The tilting head of a welding positioner is a box, and it lacks its rear wall. Seen from the front, measure from the lower left inside corner. The end plates' inner faces are at 0 and 366 mm, the underside of the 12 mm top plate is 111 mm up, and a removable cover closes the bottom at zero.

A gearbox passes through the wall. Its axis is at 107.7 across and 43 up; it reaches 52 mm to the left, 37.5 mm to the right and 37.5 mm up. It is carried from elsewhere and mustn't touch the wall. At assembly it comes up from below 9 mm to the left of its place, then slides right.

The right end plate carries a pivot that tries to fold it inward with up to 180 N m. Make 300 a year.

A flat 6 mm S235 plate, laser-cut and welded along the top and both ends, closes the box and braces the end plates. At the right end it has its full 111 mm height. If it took the whole 180 N m alone, the stress would be 180,000 / (6 × 111² / 6) = 15 MPa.

The gearbox comes from below, so its opening is a notch in the lower edge, 107 mm wide and 84 mm high; a closed window couldn't let it in. It leaves 3.5 mm above the gearbox and to its right. On the left there are 14 mm, because the gearbox starts 9 mm that way and still needs 5 mm to spare. The notch's upper corners have 6 mm radii.

Above the notch only 27 mm of plate remains. The 12 mm top plate it is welded to carries the load across there.

The part in build123d (millimetres):

```python
"""Rear plate, seen from the front: X runs to the right, Y up, Z forward from the rear face. The lower left inside corner is at X -200, Y -48."""

from math import asin, cos, degrees, pi, radians
from build123d import *

HEAD_LEFT = -215
HEAD_RIGHT = 181
HEAD_TOP = 75
HEAD_BOTTOM = -48
END_T = 15
TOP_T = 12
WALL_T = 6
INNER_LEFT, INNER_RIGHT, TOP_UNDER = HEAD_LEFT + END_T, HEAD_RIGHT - END_T, HEAD_TOP - TOP_T
SPINDLE_X = 18


class WormGear:
    """Normal module, the wheel's teeth, face width and outside diameter, the worm's pitch diameter and length."""

    def __init__(self, module, teeth, face, outside, worm_d, length):
        self.module, self.teeth, self.face, self.outside, self.worm_d, self.length = module, teeth, face, outside, worm_d, length
        self.helix = degrees(asin(module / worm_d))
        self.lead = pi * module / cos(radians(self.helix))
        self.wheel_r = teeth * self.lead / 2 / pi
        self.centres, self.throat_r = self.wheel_r + worm_d / 2, worm_d / 2 - module


TABLE_GEAR = WormGear(3, 60, 22, 191, 40, 50)  # the gearbox drives this worm; here its centre distance only places the gearbox's axis, at WORM_X, WORM_W
WORM_W = -5
WORM_X = SPINDLE_X - TABLE_GEAR.centres
GEARBOX_NOTCH = (-66, 41, 41)


def between(x0, x1, y0, y1, mode=Mode.ADD):
    with Locations((x0, y0)):
        Rectangle(x1 - x0, y1 - y0, align=Align.MIN, mode=mode)


with BuildPart() as plate:
    with BuildSketch() as wall:
        between(INNER_LEFT, INNER_RIGHT, HEAD_BOTTOM, TOP_UNDER)
        between(WORM_X + GEARBOX_NOTCH[0], WORM_X + GEARBOX_NOTCH[1], HEAD_BOTTOM, WORM_W + GEARBOX_NOTCH[2], Mode.SUBTRACT)
        fillet(wall.vertices().group_by(Axis.Y)[1], WALL_T)
    extrude(amount=WALL_T)

result = plate.part
```
